Two of these stand on a refrigerator's steel roof, one near each front corner. Either can back the door's top hinge, and both hold the front fascia.

Measure from its centre line, the cabinet's front and the roof's top. The 0.6 mm top cover rests on the bracket, its underside 48.4 mm up. M5 hinge screws come down at ±16 mm, 34 mm back, and on the centre line, 52 mm back. They enter a tapped plate, 48 mm wide and 5 mm thick, that sits under the bracket's top from 26 to 60 mm back.

The fascia's rear is 16 mm back. Its 4.2 mm screw is driven from behind, 24.5 mm up on the centre line. Free width is 28.5 mm inwards and 33 outwards.

The door puts up to 85 N on the hinge pin, horizontally, 42 mm above the roof. Make 6,000 a year.

The bracket must present a firm top face for the hinge and an upright face for the fascia, with access from behind. A channel open to the rear does both. It is cut from 3 mm S235 and bent twice.

The web stands 16 mm back, right behind the fascia, with a 4.5 mm hole for its screw. The upper flange runs back to 61 mm and covers the tapped plate; it has three 5.5 mm holes. The lower flange is 29 mm deep and is spot-welded to the roof.

At 56 mm the bracket fits the free width. The hinge load bends the web at its foot: 85 x 42 / (56 x 3² / 6) = 43 MPa, against a yield of 235.

The tapped plate is a separate piece because 3 mm of sheet would hold fewer than four M5 threads. Both are welded together and then zinc plated. The symmetrical bracket fits left and right.

CAD program (CadQuery, mm):

```python
"""Top bracket. Backs the top hinge on either side, and holds the fascia."""

import cadquery as cq

ROOF_Z = 1815
TOP_Z = 1864
SKIN = 0.6
FASCIA_D = 16
BRACKET_W = 56
BRACKET_T = 3
TOP_SCREWS = ((-16, 34), (16, 34), (0, 52))  # x from the bracket's middle, y
LOCK_Z = (ROOF_Z + TOP_Z) / 2

t, top = BRACKET_T, TOP_Z - SKIN - ROOF_Z
r = BRACKET_T  # inside radius of the bends
outer = r + t

# Bent sheet
bracket = (
    cq.Workplane("YZ")
    .workplane(offset=-BRACKET_W / 2)
    .moveTo(45, 0)
    .lineTo(FASCIA_D + outer, 0)
    .tangentArcPoint((-outer, outer))
    .lineTo(FASCIA_D, top - outer)
    .tangentArcPoint((outer, outer))
    .lineTo(61, top)
    .lineTo(61, top - t)
    .lineTo(FASCIA_D + outer, top - t)
    .tangentArcPoint((-r, -r))
    .lineTo(FASCIA_D + t, outer)
    .tangentArcPoint((r, -r))
    .lineTo(45, t)
    .close()
    .extrude(BRACKET_W)
)

bracket = (
    bracket.copyWorkplane(cq.Workplane("XY", origin=(0, 0, top)))
    .pushPoints(TOP_SCREWS)
    .hole(5.5, BRACKET_T)
    .copyWorkplane(cq.Workplane("XZ"))
    .pushPoints([(0, LOCK_Z - ROOF_Z)])
    .hole(4.5)
)

result = bracket
```
